This piece carries the tilt servo of a camera head and turns with the pan servo below it. Ten a year.

Both servos are 9 g units: body 22.8 x 12.2 x 22.7 mm, output 5.5 mm off the body's middle, lugs 2.5 mm thick starting 8.3 mm behind the output face, lug holes 27.8 mm apart. Datum: the pan axis, and the back of the pan servo's lugs. The pan servo hangs output down, its body reaching back (-x) and 16 mm up from the datum. The tilt axis runs forward, 39.2 mm up, with its output face at x 15 and its body reaching down. At full downward tilt the camera's carrier comes within y +10.1, so stay inside that; allow 30 mm to the rear and 60 mm up.

Either servo stalls at 0.18 N·m. Their leads carry plugs and must not need threading through anything.

Two servo seats at right angles, ten times a year, suit a PETG print. It is printed on its side, so the layers run along the upright and not across it.

Each seat is a fork open toward -y, with 0.25 mm of play and a flared mouth. The servo slides in sideways with its lead attached, and its lugs screw into 1.9 mm pilot holes in walls 5.6 mm thick.

The open forks cost strength. Beside the pan servo the upright stands on a strip only 3.65 mm thick, so a triangular web, 16 x 36 mm, widens it on the closed side. Level with the pan servo's top that leaves about 17 x 3.65 mm, and the tilt servo's stall gives 180 / 37.5 = 5 MPa, low for PETG.

At 20 mm wide it clears the camera's carrier by under 0.2 mm at full downward tilt, so the tilt should be stopped a few degrees earlier.

CAD program (OpenSCAD, mm):

```openscad
// Yoke. Sits on the pan servo's lugs, and holds the tilt servo in its wall. A web on its closed side stiffens it.

$fn = 96;
eps = 0.01;

PILOT_22 = 1.9;
MAST_TOP = 193;
HEAD = [7, 0];
// 9 g servo
MICRO_BODY = [22.8, 12.2, 22.7];
MICRO_OFFSET = 5.5;
MICRO_TOWER = 4;
MICRO_LUG = 2.5;
MICRO_LUG_AT = 8.3;
MICRO_HOLES = 27.8;
MICRO_HORN = [21, 5, 1.6];
MICRO_HORN_AT = 4.6;
PAN_Z = MAST_TOP - MICRO_HORN[2] + MICRO_HORN_AT;  // the pan servo's face
YOKE_Z = PAN_Z + MICRO_LUG_AT + MICRO_LUG;
YOKE_THICK = 5.6;
YOKE_WIDTH = 20;
YOKE_LENGTH = 35;
SERVO_PLAY = 0.25;
YOKE_WEB = [16, 36];  // on its far side
YOKE_LEAD_IN = 0.8;
YOKE_CORNER = 4;
// the tilt servo's face and axis
TILT_X = HEAD[0] + 15;
TILT_Z = 246;

face = TILT_X - HEAD[0] - MICRO_LUG_AT - MICRO_LUG;
middle = TILT_Z - YOKE_Z - MICRO_OFFSET;

// The seat of a 9 g servo's case, open toward -y: the servo slides in sideways, so that its lead passes through nothing.
module servo_fork() {
    half = MICRO_BODY[0] / 2 + SERVO_PLAY;
    back = MICRO_BODY[1] / 2 + SERVO_PLAY;
    mouth = -YOKE_WIDTH / 2;
    polygon([
        [half, back],
        [-half, back],
        [-half, mouth + YOKE_LEAD_IN],
        [-half - YOKE_LEAD_IN, mouth],
        [-half - YOKE_LEAD_IN, mouth - eps],
        [half + YOKE_LEAD_IN, mouth - eps],
        [half + YOKE_LEAD_IN, mouth],
        [half, mouth + YOKE_LEAD_IN]
    ]);
}

// The servo's case and its two pilot holes, cut upward from z = 0.
module servo_seat(depth) {
    translate([0, 0, -eps])
        linear_extrude(depth + eps)
            servo_fork();
    for (side = [-1, 1])
        translate([side * MICRO_HOLES / 2, 0, -eps])
            cylinder(d = PILOT_22, h = YOKE_THICK + 2 * eps);
}

module plate() {
    linear_extrude(YOKE_THICK)
        hull() {
            for (side = [-1, 1])
                translate([side * (YOKE_LENGTH / 2 - YOKE_CORNER), -YOKE_WIDTH / 2 + YOKE_CORNER])
                    circle(YOKE_CORNER);
            translate([-YOKE_LENGTH / 2, 0])
                square([YOKE_LENGTH, YOKE_WIDTH / 2]);
        }
}

module wall() {
    height = middle + YOKE_LENGTH / 2;
    rotate([90, 0, 90])
        linear_extrude(YOKE_THICK)
            hull() {
                translate([-YOKE_WIDTH / 2 + YOKE_CORNER, height - YOKE_CORNER])
                    circle(YOKE_CORNER);
                polygon([
                    [-YOKE_WIDTH / 2, 0],
                    [YOKE_WIDTH / 2, 0],
                    [YOKE_WIDTH / 2, height]
                ]);
            }
}

// Its two legs sink into the plate and the wall by eps.
module web() {
    rotate([90, 0, 0])
        linear_extrude((YOKE_WIDTH - MICRO_BODY[1]) / 2 - SERVO_PLAY)
            polygon([
                [-YOKE_WEB[0], 0],
                [-YOKE_WEB[0], -eps],
                [eps, -eps],
                [eps, YOKE_WEB[1]],
                [0, YOKE_WEB[1]]
            ]);
}

difference() {
    union() {
        translate([-MICRO_OFFSET, 0, 0])
            plate();
        translate([face - YOKE_THICK, 0, 0])
            wall();
        translate([face - YOKE_THICK, YOKE_WIDTH / 2, YOKE_THICK])
            web();
    }
    // pan servo
    translate([-MICRO_OFFSET, 0, 0])
        servo_seat(MICRO_TOWER + MICRO_BODY[2] - MICRO_LUG_AT - MICRO_LUG + SERVO_PLAY);
    // tilt servo
    translate([face, 0, middle])
        rotate([0, -90, 0])
            servo_seat(YOKE_THICK + eps);
}
```
